Design the insulating side wall of a breaker's arc chute. Two walls carry seven steel plates in each of three poles, so we use 600,000 a year, and one pattern should serve both sides.

Heights are from the base's floor, on which the wall stands; x is from its middle, in mm. The lowest plate is centred at 15.2, and the others follow at 4 mm pitch. Each plate has two tabs per side, 2.5 × 1.5 in section. On this side they lie at x −7.5 and 2.5 for the first plate, 7.5 and −2.5 for the second, and so on in turn. The tabs are spread to 4 wide outside the wall and stand 0.8 proud.

The pocket is 24.7 long at the floor, and the cover closes it at 44.2. Between the plates' edges and the pocket's side there are 2.1 mm, heads included.

The wall faces the arc of a 65 kA fault at 600 V.

The plates must stay apart electrically while an arc burns between them, so the wall is vulcanised fibre. It insulates, and it gives off gas instead of melting when scorched. At 1 mm thick it leaves 0.3 mm beside the spread tabs.

The sheet is 24.4 × 43.9 mm. It stands on the floor, which sets the height of the plates, and ends 0.3 mm below the cover, which keeps the chute from lifting.

Fourteen round holes of 3.2 mm take the tabs, whose diagonal is 2.9 mm. Round holes need only plain punches in a steel-rule die. Because the tabs alternate, neighbouring holes are √(5² + 4²) = 6.4 mm apart and keep 3.2 mm of fibre between them. In a straight column at 4 mm pitch only 0.8 mm would remain. The outer holes keep 3.1 mm to the edges.

Turned half round about its upright axis, the same sheet fits the other side of the plates.

The part in OpenSCAD (millimetres):

```openscad
// Chute cheek. It stands on the base's floor, which is at z = 10 here; the brief's heights start from that floor.

$fn = 96;

JOINT_MID = 54.2;
FLOOR = 10;
FIBRE_T = 1;
CHUTE_L = 24.4;
PLATES = 7;
PLATE_PITCH = 4;
PLATE_Z = 25.2;
TABS = [-7.5, 2.5];
TAB_HOLE = 3.2;

CHEEK = [
    [-CHUTE_L / 2, FLOOR],
    [CHUTE_L / 2, FLOOR],
    [CHUTE_L / 2, JOINT_MID - 0.3],
    [-CHUTE_L / 2, JOINT_MID - 0.3]
];
CHEEK_HOLES = [
    for (i = [0 : PLATES - 1], x = TABS)
        [x * (i % 2 == 0 ? 1 : -1), PLATE_Z + i * PLATE_PITCH]
];

// Extrudes a side view (x, z) to a width centred on y.
module across(width, y = 0) {
    translate([0, y, 0])
        rotate([90, 0, 0])
            linear_extrude(height = width, center = true)
                children();
}

across(FIBRE_T)
    difference() {
        polygon(CHEEK);
        for (point = CHEEK_HOLES)
            translate(point)
                circle(d = TAB_HOLE);
    }
```
